When the hinged wedge of a combat robot is thrown up, two stop arms swing against the inside of the front wall, and a pair of these cushions each one. The cushions sit side by side on a steel plate 50 wide and 36 high at the arm's end, centred 44 from the hinge pin, and must leave the middle 12 mm free for the arm itself and miss a slot in the wall that is 14 wide; at the end of the swing the plate is parallel to the wall and 10 from it. With 1,000 N at the wedge's tip each cushion takes 1.6 kN and may give about 3 mm; four are needed a year, for dry indoor use.

The 10 mm between plate and wall at the end of the swing sets the thickness. The 14 mm slot sets the width: what is left of the 50 mm plate on either side is 18, so each block is 18 × 36 and lands beside the slot.

The pressure is 1,600 / (18 × 36) = 2.5 MPa. Rubber of 70 Shore A in this shape gives roughly a quarter of its thickness under that, about 2.5 mm, which is within the limit but to be tested. On a lever of 44 it lets the wedge go some 3° further.

A plain block needs no mould. It is laser-cut from 10 mm sheet, with 2 mm corners, and glued to the plate. The glue only holds it in place, since the load presses the joint together.

The model, in CadQuery:

```python
"""Buffer."""

import cadquery as cq

CORNER_R = 2
BUFFER_W = 18
BUFFER_H = 36
BUFFER_T = 10

result = (
    cq.Workplane("XY")
    .rect(BUFFER_W, BUFFER_H)
    .extrude(BUFFER_T)
    .edges("|Z")
    .fillet(CORNER_R)
)
```
